- Clear blue top of a toy robot's head, through which the face and the top of a tube of discs are seen.
- Datum: neck axis, y back, z from the floor.
- Head ring: round opening 116.1 mm across, underside of its lip at z 259.
- Below lies the face carrier's flange, 118.4 mm across, top at z 257.45. The face fills a sphere of 59.6 mm radius about z 240.
- Disc tube: centre y 10, 41.2 mm across at its top (z 300), widening downward by 0.55° a side. It passes through the dome.
- A lid 44 mm across closes the tube at z 301. It hinges on a 1.5 × 14 mm pin, knurled at one end, along x at y 34.9, z 300.6; its hinge barrel is 7.8 mm wide. It must swing back until it lies on the dome.
- Hands press on the dome, and may lift the robot by it with 20 N.
- One per robot, 100,000 a year.

The part must be clear and still take knocks, so I choose the clear grade of ABS, injection moulded in a polished tool.

The shell is part of a sphere of 61 mm radius about z 240, 1 mm thick, which leaves 0.4 mm to the face at the closest point. Its flange is 118.4 mm across and 1.45 mm thick. It reaches 1.1 mm under the ring's lip all round, so the dome needs no screws, and a lift spreads over the whole rim. The gate sits on this hidden edge.

A sleeve 44 mm across, with a 41.6 mm bore at its top, surrounds the disc tube with 0.2 mm of gap and gives the lid its seat. Standing 10 mm off centre, it also keeps the dome from turning.

Two lugs behind the sleeve hold the hinge pin in tight 1.49 mm holes, and its knurl bites into one of them. They are notched at the back so that the lid can fold right over. One side core forms holes and notches together.

CAD program (build123d, mm):

```python
"""Dome."""

import math
from build123d import *

WALL = 1
GAP = 0.2
DRAFT, SLIM = 1, 0.55  # degrees, on walls and on ribs, bosses and bores
PAST = 2  # a room runs this far past the parting
SIDE = Plane.YZ  # sketches (y, z), heights along x
PLAN = Plane.XY  # sketches (x, y), heights along z
CUT = Mode.SUBTRACT


def rect(u0, u1, v0, v1, r=0):
    return [(u0, v0, r), (u1, v0, r), (u1, v1, r), (u0, v1, r)]


def inward(points):
    """The inward normal of each edge of a polygon."""
    edges = list(zip(points, [*points[1:], points[0]]))
    hand = math.copysign(1, sum(a[0] * b[1] - b[0] * a[1] for a, b in edges))
    return [Vector(a[1] - b[1], b[0] - a[0]).normalized() * hand for a, b in edges]


def inset(points, by):
    """The polygon (u, v, corner radius) with its edges moved in, all alike or each by its own amount."""
    by = by if isinstance(by, list) else [by] * len(points)
    normals, moved = inward(points), []
    for k, p in enumerate(points):
        a, b = normals[k - 1], normals[k]
        det = a.X * b.Y - a.Y * b.X
        shift = Vector(by[k - 1] * b.Y - by[k] * a.Y, by[k] * a.X - by[k - 1] * b.X) / det if abs(det) > 1e-6 else b * by[k]
        convex = (Vector(*points[(k + 1) % len(points)][:2]) - Vector(*p[:2])).dot(a) > 0
        radius = max(p[2] - (by[k - 1] + by[k]) / 2 * (1 if convex else -1), 0.3) if len(p) > 2 and p[2] else 0
        moved.append((p[0] + shift.X, p[1] + shift.Y, radius))
    return moved


def outline(plane, points, height=0):
    """A closed sketch of lines and corner arcs, at a height over the plane."""
    spots = [Vector(p[0], p[1], height) for p in points]
    ways = [((spots[k - 1] - s).normalized(), (spots[(k + 1) % len(spots)] - s).normalized()) for k, s in enumerate(spots)]
    halves = [math.radians(a.get_angle(b)) / 2 for a, b in ways]
    legs = [p[2] / math.tan(h) if len(p) > 2 else 0 for p, h in zip(points, halves)]
    room = [0.96 * (spots[k] - spots[k - 1]).length / max(legs[k] + legs[k - 1], 1e-9) for k in range(len(spots))]
    legs = [leg * min(1, room[k], room[(k + 1) % len(spots)]) for k, leg in enumerate(legs)]
    edges = []
    for k, (s, (a, b), leg, half) in enumerate(zip(spots, ways, legs, halves)):
        edges.append(Edge.make_line(spots[k - 1] + ways[k - 1][1] * legs[k - 1], s + a * leg))
        if leg:
            crown = s + (a + b).normalized() * leg * (1 - math.sin(half)) / math.cos(half)
            edges.append(Edge.make_three_point_arc(s + a * leg, crown, s + b * leg))
    return plane * Wire(edges)


def pad(plane, points, start, end, draft=DRAFT, wall=0, edge=0):
    """The outline drawn from start to end, narrowing by the draft; edge rounds its far end. With wall: the room inside it."""
    way, slope = math.copysign(1, end - start), math.tan(math.radians(draft))
    heights = (start - way * PAST, end - way * wall) if wall else (start, end)
    wires = [outline(plane, inset(points, wall + slope * way * (h - start)), h) for h in heights]
    solid = Solid.make_loft(wires, ruled=True) if draft else Solid.extrude(Face(wires[0]), plane.z_dir * (heights[1] - heights[0]))
    if edge > wall:
        solid = solid.fillet(edge - wall, solid.faces().sort_by(Axis(plane.origin, plane.z_dir * way))[-1].edges())
    return solid


def peg(plane, at, d, start, end, draft=DRAFT):
    """A round post or hole, d across at start and narrowing toward its end (widening with a negative draft)."""
    base = Plane(plane.from_local_coords((*at, start)), plane.x_dir, plane.z_dir * math.copysign(1, end - start))
    length = abs(end - start)
    if not draft:
        return Solid.make_cylinder(d / 2, length, base)
    return Solid.make_cone(d / 2, d / 2 - length * math.tan(math.radians(draft)), length, base)


def bar(plane, points, start, end):
    return pad(plane, points, start, end, 0)


def hole(plane, at, d, start, end):
    return peg(plane, at, d, start, end, 0)


def ball(centre, radius, axis=(0, 0, 1)):
    return Solid.make_sphere(radius, Plane(centre, z_dir=axis))


def less(body, room):
    with BuildPart() as shell:
        add(body)
        add(room, mode=CUT)
    return shell.part


BROW_Z = 260
DOME_R, DOME_CENTRE_Z, DOME_FLANGE_R, DOME_FLANGE_Z = 61, 240, 59.2, 257.5
DISC_D = 38
MAGAZINE = (0, 10)
TRACK_HALF = DISC_D / 2 + 0.6
CANISTER_D, CANISTER_TOP, LID_HINGE, LID_PIN_D = 44, 301, (MAGAZINE[1] + 24.9, 300.6), 1.5


def dome_body():
    y, z = LID_HINGE
    with BuildPart() as body:
        add(ball((0, 0, DOME_CENTRE_Z), DOME_R) & hole(PLAN, (0, 0), 140, DOME_FLANGE_Z, 310))
        add(hole(PLAN, (0, 0), 2 * DOME_FLANGE_R, DOME_FLANGE_Z, BROW_Z - WALL - 0.05))
        add(peg(PLAN, MAGAZINE, CANISTER_D, CANISTER_TOP, 285, -SLIM))
        lug = [(y - 4, 286), (y + 2.4, 286), (y + 2.1, z + 2, 1.9), (y - 2, z + 2, 1.9), (y - 2.1, CANISTER_TOP - 0.6), (y - 4, CANISTER_TOP - 0.6)]
        add([bar(SIDE, lug, x - 1.4, x + 1.4) & pad(PLAN, rect(x - 1.3, x + 1.3, 0, 60), 285, 305, SLIM) for x in (-5.4, 5.4)])
    return body.part


def dome_room():
    return ball((0, 0, DOME_CENTRE_Z), DOME_R - WALL) + peg(PLAN, MAGAZINE, 2 * (TRACK_HALF + WALL + GAP), CANISTER_TOP + 1, 280, -SLIM)


def lid_pin_hole(d, start=-8, end=8):
    return hole(SIDE, LID_HINGE, d, start, end)


def hinge_core(end=8):
    """The pin's holes, and a notch in the lugs that lets the lid swing right back until it lies on the dome."""
    y, z = LID_HINGE
    return [lid_pin_hole(LID_PIN_D - 0.01, end=end), bar(SIDE, [(y + 3, z - 0.3), (y + 0.1, z - 2.9), (y + 0.1, z - 4), (y + 3, z - 9.6)], -8, end)]


with BuildPart() as dome:
    add(less(dome_body(), dome_room()))
    add(hinge_core(), mode=CUT)

result = dome.part
```
